Background: on a 45 kg drone, each landing leg and one of the engine's four hangers are screwed up against the hub from below, close together. The hub is two thin plates with 44 mm between them. Long screws pass through both plates into leg and hanger. Something must fill the gap there, so that the plates work together and the screws can be tightened.

- Screw axes, from the first leg screw: leg M5 at (0, 0) and (0, 16) mm, hanger M6 at (-16, 26) mm.
- A converter's flat side passes 11 mm from the first leg screw's axis, on the hub's inner side.
- At two of the four corners, the rim of a rubber cup under the upper plate lies 8.5 mm from the hanger screw's axis, and the rim of a cable grommet on the lower plate 10 mm from the first leg screw's axis.
- A landing on one skid pushes the leg up with 660 N. The engine pulls its hanger sideways with 50 N, 76 mm below the hub.
- The four corners of the hub are mirror images of each other.
- Needed: 400 a year.

Three separate spacers would let each screw tilt by itself. One solid block round all three gives the plates a broad seat, so a moment from leg or engine becomes push in one plate and pull in the other.

The outline is a bar 16 mm wide that follows the three screws. Its edge lies 8 mm from the first and the last screw's axis, so 3 mm stay free beside the converter, 2 mm beside the grommet and only 0.5 mm beside the cup. The bar can't be wider. The bend's inside corner has a 7 mm radius, which a stout cutter can mill.

The holes are plain clearance, 5.5 and 6.6 mm, because the threads are in leg and hanger. They go right through, and both faces are alike. Turned over, the same block fits the mirrored corners, so one program makes all four. It is milled from 6061 and faced to 44 mm.

CAD program (build123d, mm):

```python
"""Tie block. Clamped between the plates, it turns the moments of leg and engine into pull and push in both.
The origin is on the hub's axis, halfway between the plates; the first leg screw is at x = 111, y = 84."""

import math
from build123d import *

CLEAR = {3: 3.4, 4: 4.5, 5: 5.5, 6: 6.6}
ARM_Z = 560
HUB_GAP, PLATE_T = 44, 2
DECK_Z = ARM_Z - HUB_GAP / 2
BELLY_Z = DECK_Z - PLATE_T
TIE_BLOCK_W, TIE_BLOCK_FILLET = 16, 7  # a block ties each leg and engine hanger to both plates
SKID_X = 310
SKID_Z = 17.5
LEG_Y = 92
LEG_LEAN = 21
LEAN_SIN, LEAN_COS = math.sin(math.radians(LEG_LEAN)), math.cos(math.radians(LEG_LEAN))
LEG_TOP = (BELLY_Z - SKID_Z) / LEAN_COS
LEG_TOP_X = SKID_X - LEG_TOP * LEAN_SIN
SOCKET_SCREW_Y = 8
MOUNT_X = 95
MOUNT_Y = 110
Z = Vector(0, 0, 1)
ON_BASE = (Align.CENTER, Align.CENTER, Align.MIN)


def facing(point, way):
    """A place whose z axis points that way."""
    return Plane(origin=point, z_dir=way).location


def rod(d, start, way, length, mode=Mode.ADD):
    with Locations(facing(start, way)):
        Cylinder(d / 2, length, align=ON_BASE, mode=mode)


def hole(d, mouth, way, depth):
    rod(d, mouth, way, depth, Mode.SUBTRACT)


LEG_SCREWS = [(sx * LEG_TOP_X, sy * LEG_Y + dy) for sx in (1, -1) for sy in (1, -1) for dy in (-SOCKET_SCREW_Y, SOCKET_SCREW_Y)]
MOUNTS = [(sx * MOUNT_X, sy * MOUNT_Y) for sx in (1, -1) for sy in (1, -1)]
TIE_BOLTS = [(*LEG_SCREWS[0], 5), (*LEG_SCREWS[1], 5), (*MOUNTS[0], 6)]  # x, y and thread


def tie_block_outline(width=TIE_BLOCK_W):
    """A bent bar round the two screws of a leg and the screw of an engine hanger."""
    with BuildSketch(mode=Mode.PRIVATE) as sketch:
        with BuildLine():
            Polyline(*[bolt[:2] for bolt in TIE_BOLTS])
            offset(amount=width / 2)
        make_face()
        fillet(sketch.vertices().sort_by_distance((MOUNT_X, LEG_Y))[0], TIE_BLOCK_FILLET)
    return sketch.sketch


outline = tie_block_outline()
with BuildPart() as part:
    extrude(outline, amount=HUB_GAP / 2, both=True)
    for x, y, size in TIE_BOLTS:
        hole(CLEAR[size], (x, y, -HUB_GAP / 2), Z, HUB_GAP)

result = part.part
```
